A battery module for an underwater vehicle slides into its frame blind end first. This cap closes that end.

- Tube: 82.55 mm outside. Its mouth has an M79 × 1 thread 9 mm deep, then a smooth 76.7 mm bore from 12.6 to 25 mm deep.
- The frame's holes are 83.05 mm, and the module must find them by feel.
- A relief valve sits in the cap to vent a failing cell: M10 × 1.5, 14 mm shank, hexagon 16 across flats, sealed on its face.
- The 75 mm battery pack ends 26 mm inside the mouth, with a soft pad between pack and cap.
- 3.07 MPa of sea pressure; salt water.
- Opened in the workshop only, with a hand tool that needs nothing to stand proud.
- 120 a year.

The cap is turned from 6061-T6 bar in the shape of a hollow plug. Its nose tapers from 82.55 to 70.55 mm over 8 mm, so the module centres itself in the frame's holes.

Behind the M79 × 1 thread, a 76.6 mm land carries two 2 mm O-rings in grooves of 73.5 mm root. In the 76.7 mm bore they are squeezed 20%. At 77.5 mm across, the rings pass the tube's thread without being cut.

The spigot is 23 mm long, which leaves 3 mm for the pad, and is hollowed to 66 mm to save weight. The floor is 10 mm thick. As a plain plate it sees 1.25 × 3.07 × 33² / 10² = 42 MPa, and up to twice that beside the valve's port, still well under yield.

Four blind holes, 5 mm wide and 4 mm deep on a 50 mm circle, take a face spanner. The cap is anodised.

The part in CadQuery (millimetres):

```python
"""Battery cap. Its relief valve lets out the gas of a failing cell; the blind holes beside it take a face spanner."""

import cadquery as cq

SPIGOT_PLAY = 0.1
PORT_D = 10
BATTERY_D = 82.55
CASE_THREAD = 79
CASE_THREAD_L = 9
CASE_SEAL_D = 76.7
CASE_SPIGOT_L = 23
CASE_SPIGOT_BORE = 66
CASE_GROOVES = (13, 17.8)
CASE_GROOVE = (73.5, 2.65)
CASE_FLOOR = 9
CASE_NOSE = (6, 8)  # the cap's taper finds the frame's holes
CASE_PIN_HOLE = (5, 4)
CASE_PIN_PCD = 50


def groove(size, z0):
    """An O-ring groove of (root diameter, width), from z0 up."""
    root, width = size
    return cq.Workplane("XY", origin=(0, 0, z0)).circle(root / 2 + 8).circle(root / 2).extrude(width)


def screw_spigot(thread, thread_l, seal, length):
    """The plug for the tube's mouth, from its shoulder (z = 0) to its end; a relief lies under the shoulder."""
    land = (seal - SPIGOT_PLAY) / 2
    return [
        (thread / 2 - 0.8, 0),
        (thread / 2 - 0.8, -2),
        (thread / 2, -2),
        (thread / 2, 1 - thread_l),
        (land, -thread_l),
        (land, 0.8 - length),
        (land - 0.4, -length),
    ]


CASE_SPIGOT = screw_spigot(CASE_THREAD, CASE_THREAD_L, CASE_SEAL_D, CASE_SPIGOT_L)
CASE_TAPER = [(BATTERY_D / 2 - CASE_NOSE[0], CASE_FLOOR), (BATTERY_D / 2, CASE_FLOOR - CASE_NOSE[1])]

blank = (
    cq.Workplane("XZ")
    .polyline([
        (0, CASE_FLOOR),
        *CASE_TAPER,
        (BATTERY_D / 2, 0),
        *CASE_SPIGOT,
        (CASE_SPIGOT_BORE / 2, -CASE_SPIGOT_L),
        (CASE_SPIGOT_BORE / 2, -1),
        (0, -1),
    ])
    .close()
    .revolve(360, (0, 0, 0), (0, 1, 0))
)
for at in CASE_GROOVES:
    blank = blank.cut(groove(CASE_GROOVE, -at - CASE_GROOVE[1]))

cap = (
    blank.faces(">Z").workplane(origin=(0, 0, CASE_FLOOR))
    .hole(PORT_D)
    .faces(">Z").workplane(origin=(0, 0, CASE_FLOOR))
    .polarArray(CASE_PIN_PCD / 2, 0, 360, 4)
    .hole(*CASE_PIN_HOLE)
)

result = cap
```
